Two of these go into each 12 V server supply, 400,000 a year. Each carries half of a 133 A return current between a bank of rectifiers and the output contacts, and must also shed part of the bank's roughly 10 W into the passing air. It solders into a board slot 16 mm long and 1.8 mm wide that lies along the airflow. From the slot's middle there is room for 8.9 mm towards the air inlet and 16 mm the other way, where parts up to 2.5 mm high begin 8.5 mm out. An insulated lid lies 33 mm above the board. The next bar stands 16.2 mm to one side. Stay below 5 A/mm².

The current alone needs little metal; the heat sets the shape. Tinned copper 1.52 mm thick fits the slot. The current enters by one end of the 15 mm leg and leaves by the other, so it runs lengthwise through leg and wall. Their 32.8 mm of height gives 49.9 mm², so 67 A averages 1.3 A/mm². It crowds towards the board, but even the lowest 15 mm alone would run at 2.9 A/mm².

Above the board the strip becomes a cooling fin, 23 mm long and 30 mm high, edge-on to the air. A roof folded 13 mm to one side adds surface within the same height and still leaves 2.4 mm to the next bar. Both faces together offer roughly 19 cm². The board must carry away the rest of the heat.

On the side away from the air inlet, the lower edge is raised 3 mm to pass over the small parts. A shoulder of 0.7 mm at each end of the leg rests on the board, and the two set the height for soldering. One at the inlet end alone would not: the bar's weight lies towards the raised side, which could sink 0.5 mm onto the parts. The raised edge therefore starts 8.2 mm from the slot's middle, still 0.3 mm short of the parts. The routed slot's round ends keep the leg within about 0.1 mm of the middle, so neither shoulder can drop in. A soldering jig must hold the bar upright, as the roof's weight leans it within the slot's play. One blank and one bend, at a radius of one thickness, make it.

CAD program (CadQuery, mm):

```python
"""Bus bar. The return, soldered in one slot from the rectifiers' sources to the card edge; wall and roof are their heat sink."""

import cadquery as cq

BUS_BAR_X, BUS_BAR_H, BUS_BAR_T, BUS_ROOF, BUS_LEG = (-14.8, 8.2), 30, 1.52, 13, 15
BAR_LIFT = 3  # where the bars pass over small parts
LEAD_L = 2.8

half = BUS_BAR_T / 2
under_roof = BUS_BAR_H - BUS_BAR_T
middle_x = sum(BUS_BAR_X) / 2
shoulder = BUS_BAR_X[1] - BUS_LEG / 2  # one at each end of the leg rests on the board

# wall and roof, bent to an inner radius of one thickness
bar = (
    cq.Workplane("YZ", origin=(BUS_BAR_X[0], 0, 0))
    .polyline([
        (half, 0),
        (half, BUS_BAR_H),
        (-BUS_ROOF, BUS_BAR_H),
        (-BUS_ROOF, under_roof),
        (-half, under_roof),
        (-half, 0),
    ])
    .close()
    .extrude(BUS_BAR_X[1] - BUS_BAR_X[0])
    .edges(cq.selectors.NearestToPointSelector((middle_x, -half, under_roof)))
    .fillet(BUS_BAR_T)
    .edges(cq.selectors.NearestToPointSelector((middle_x, half, BUS_BAR_H)))
    .fillet(2 * BUS_BAR_T)
)

lift = cq.Workplane("XY", origin=(BUS_BAR_X[0], -BUS_BAR_T, 0)).box(
    -BUS_LEG / 2 - shoulder - BUS_BAR_X[0], 2 * BUS_BAR_T, BAR_LIFT, centered=False
)
leg = cq.Workplane("XY", origin=(0, 0, -LEAD_L)).box(
    BUS_LEG, BUS_BAR_T, LEAD_L, centered=(True, True, False)
)

result = bar.cut(lift).union(leg)
```
